Roof of a spray drone's body. Six arms, 60° apart, sit in 40 mm high clamps between it and a lower plate. Datum: body centre, first arm on +x.
- Clamp threads: M3 at radii 104 and 164 mm, 25.5 mm either side of each arm.
- Posts: M3 at (±126.3, ±44.5) and (±109.3, ±67.5).
- Keys reach clamp screws (5.5 mm heads) at the same radii, 18.5 mm off each arm; a screw with a 5.7 mm head comes out at radius 104 on the arm.
- Side walls' outer faces stand 162.5 mm out, midway between arms; cover them, but let their 16 mm tabs rise past.
- Opening for a twelve-sided hatch, 172 mm across flats, one flat facing +x.
- Antenna grommet, 6 mm, at (159.5, 35).
- Each arm brings 62 N·m of bending.
- Wet; edges are handled. No carbon work, no tumbling at this size.
- 300 a year.

The clamps turn an arm's 62 N·m into a push in the plate's own plane: over 41.5 mm between the two plates' mid-planes, 1.5 kN. Shared by four M3 screws, that bears on 1.5 mm sheet with 1,500 / 4 / (3 × 1.5) = 83 MPa, so laser-cut 7075-T6 of that thickness is enough.

The window is 175 mm across flats, 1.5 mm clear of the hatch all round. Between the arms the edge lies 164.1 mm out and roofs the walls by 1.6 mm. Notches 17 mm wide let the tabs through.

The key holes are 5 mm, smaller than the clamp screws' heads, so those screws cannot fall out when loosened. The hole at radius 104 is 6.5 mm and lets its screw out. Since the plate cannot be tumbled, its outline and window get a 0.3 mm chamfer on both faces.

The model, in CadQuery:

```python
"""Upper plate. Heights count from its underside, 20 mm above the body's centre."""

import math
import cadquery as cq


def sin(angle):
    return math.sin(math.radians(angle))


def cos(angle):
    return math.cos(math.radians(angle))


def polar(radius, angle):
    return radius * cos(angle), radius * sin(angle)


ARMS = range(6)
SIDES = (1, -1)
M3_CLEAR = 3.4
EDGE_BREAK = 0.3  # the chamfer on cut edges that a hand meets
ARM_Z = 440
PLATE_T, BODY_HALF = 1.5, 20
PLATE_TOP = BODY_HALF + PLATE_T
PLATE_R = 171
HATCH_R = 86
HATCH_GAP = 1.5
CLAMP_R = (104, 164)
CLAMP_T = 8
POST_Y = 25.5
PINCH_Y = 18.5
ACCESS_D = 5
CLAMP_FACE = CLAMP_R[1] + CLAMP_T / 2
WALL_KNEE = 32
WALL_R = CLAMP_FACE * cos(30) + WALL_KNEE * sin(30)
TAB_W = 16
ANTENNA_GROMMET, ANTENNA_HOLE = (159.5, 35), 6
LEG_Y = 56
LEAN = 19.5
SKID_X = 260
CUSHION_D = 28
SKID_Z = CUSHION_D / 2
LEG_SPAN = (ARM_Z - PLATE_TOP - SKID_Z) / cos(LEAN)
LEG_TOP_X = SKID_X - LEG_SPAN * sin(LEAN)
SOCKET_SCREWS = [(x, y) for x in (9.5, -7.5) for y in (-11.5, 11.5)]


def outline(corners, radius):
    """A plate-thick polygon with rounded corners."""
    return cq.Workplane("XY").polyline(corners).close().extrude(PLATE_T).edges("|Z").fillet(radius)


def spun(x, y, angle):
    return x * cos(angle) - y * sin(angle), x * sin(angle) + y * cos(angle)


def round_the_body(spots):
    return [spun(x, y, 60 * k) for k in ARMS for x, y in spots]


POST_SCREWS = round_the_body([(r, s * POST_Y) for r in CLAMP_R for s in SIDES])
LEG_SCREWS = [(s * (LEG_TOP_X + x), e * (LEG_Y + y)) for s in SIDES for e in SIDES for x, y in SOCKET_SCREWS]


def plate_outline():
    return outline(round_the_body([(PLATE_R, -WALL_KNEE), (PLATE_R, WALL_KNEE)]), 6)


def hatch_outline(apothem):
    return outline([polar(apothem / cos(15), 15 + 30 * k) for k in range(12)], 12)


def tab_notches(depth):
    """The side walls' tabs pass here on their way into the canopy."""
    return (
        cq.Workplane("XY")
        .polarArray(WALL_R + 4.7, 30, 360, 6)
        .rect(10, TAB_W + 1)
        .extrude(depth)
        .edges("|Z")
        .fillet(0.5)
    )


def make_upper_plate():
    """It roofs the side walls all round."""
    return (
        plate_outline()
        .cut(tab_notches(PLATE_T))
        .cut(hatch_outline(HATCH_R + HATCH_GAP))
        .faces("|Z")
        .edges()
        .chamfer(EDGE_BREAK)
        .faces(">Z")
        .workplane(origin=(0, 0, 0))
        .pushPoints(POST_SCREWS + LEG_SCREWS[0::4] + LEG_SCREWS[3::4])
        .hole(M3_CLEAR)
        # A key reaches the clamp and retaining screws through the plate
        .pushPoints(round_the_body([(r, s * PINCH_Y) for r in CLAMP_R for s in SIDES]))
        .hole(ACCESS_D)
        .pushPoints(round_the_body([(CLAMP_R[0], 0)]))
        .hole(6.5)
        .pushPoints([ANTENNA_GROMMET])
        .hole(ANTENNA_HOLE)
    )


result = make_upper_plate()
```
